All supplies of an industrial robot arm enter through the rear of its base, and this part closes that opening and holds the connectors.

Datum: the middle of the base's six M6 threads, which lie at ±109 across and at −56, 0 and +56 in height.

- The opening is 200 wide and runs from 66 below the datum to 51 above. The machined face round it is 238 wide at the datum and, with the casting's draft, narrows to 234 at 75 above it.
- Three upright connector housings: flange 44 × 114, body behind it 34 × 84, four M4 × 8 screws at ±16 and ±51.5, flange 4.6 thick. Their locking levers are 57 wide.
- One air union with an M16 thread, and one M6 earth stud.
- Fitters plug and unplug by hand; spray and scale outside, IP54.
- 500 a year.

Width decides the layout. Three levers of 57 mm stand at a pitch of 62 mm, which leaves 5 mm between them. The row is shifted 12 mm to one side, and the air union and earth stud share the strip that this frees.

The part is a flat S235 plate, 236 × 150 × 4 mm, laser-cut, tapped and zinc-plated. It covers the opening by 18 mm at each side for the gasket and the screws; near the top, the last 1 mm of this overhangs the face.

Each window is 35 × 86 mm, so a housing's body passes with 0.5 mm at its sides and 1 mm at its ends. The housings screw straight into the plate. An M4 × 8 leaves 3.4 mm in the 4 mm thread and doesn't come through, which matters because the upper screws lie over the base's rim. The earth stud has a thread of its own in the plate.

The part in OpenSCAD (millimetres):

```openscad
// Connector panel. The origin is the datum, on the face toward the base; +Z looks outward and +Y points down.

$fn = 96;

CLEAR = 6.6;  // M6
PANEL_W = 236;
PANEL_H = 150;
PANEL_T = 4;
PANEL_R = 6;
PANEL_SCREWS = [for (u = [-109, 109], v = [-56, 0, 56]) [u, v]];
SOCKET_PITCH = 62;
SOCKETS = [for (k = [-1, 0, 1]) [k * SOCKET_PITCH - 12, 0]];
SOCKET_CUT = [35, 86];
SOCKET_SCREWS = [for (u = [-16, 16], v = [-51.5, 51.5]) [u, v]];
SOCKET_THREAD = 4;
AIR_AT = [86, 18];
UNION_D = 16;
EARTH_AT = [86, -8];
EARTH_THREAD = 6;

function about(centres, offsets) = [for (c = centres, o = offsets) c + o];

module window(centre, size, radius = 2) {
    translate(centre)
        offset(r = radius)
            offset(delta = -radius)
                square(size, center = true);
}

module holes(d, places) {
    for (p = places)
        translate(p)
            circle(d = d);
}

linear_extrude(height = PANEL_T)
    difference() {
        window([0, 0], [PANEL_W, PANEL_H], PANEL_R);

        for (socket = SOCKETS)
            window(socket, SOCKET_CUT);

        holes(CLEAR, PANEL_SCREWS);
        holes(UNION_D + 0.5, [AIR_AT]);

        // threads
        holes(SOCKET_THREAD, about(SOCKETS, SOCKET_SCREWS));
        holes(EARTH_THREAD, [EARTH_AT]);
    }
```
